A small voice coil motor lifts one corner of a floating table. Its magnet sits in a steel cup, and the field has to be turned sideways through the coil. This part does that.

Heights are from the cup's rim, going in.

- Magnet: NdFeB disc, 45 mm in diameter and 12 mm thick. Its free face lies 10 mm inside the rim.
- Cup: 62 mm bore.
- Coil: fixed, 50 mm inside and 57 mm outside, 14 mm high. At mid-travel it reaches from 1 to 15 mm inside the rim. It must cover the part's whole height over the full vertical travel.
- The table moves up to 1.45 mm sideways and 0.95 mm vertically; nothing may touch.
- Nothing may stand beyond the rim.
- Dry air; 30 a year.

The field enters through the magnet's face and has to leave through the rim, so the part must be magnetically soft. Mild steel S235 does this well. It is turned from bar and nickel-plated against rust.

The diameter equals the magnet's 45 mm. That leaves 2.5 mm to the coil, more than the 1.45 mm of sideways travel. A wider disc would shorten the gap but eat into that clearance.

Thickness is a balance. The face has 1,590 mm² and an 8 mm rim 1,130 mm², so the field is concentrated 1.4 times, which the steel carries without saturating. A much thinner disc would choke it. At 8 mm the disc also ends 2 mm inside the cup's rim. The coil begins 1 mm inside, so it still covers the disc after 0.95 mm of travel, and the force hardly changes with height.

The outer edge has a 0.5 mm chamfer. The other face is left sharp and flat for bonding to the magnet, so no screw hole disturbs the field.

The model, in CadQuery:

```python
"""Pole disc. z = 0 is the face on the magnet, 10 mm inside the cup's rim, and z points out toward the rim."""

import cadquery as cq

magnet = 45
pole = 8

r = magnet / 2
result = cq.Workplane("XY").circle(r).extrude(pole).faces(">Z").edges().chamfer(0.5)
```
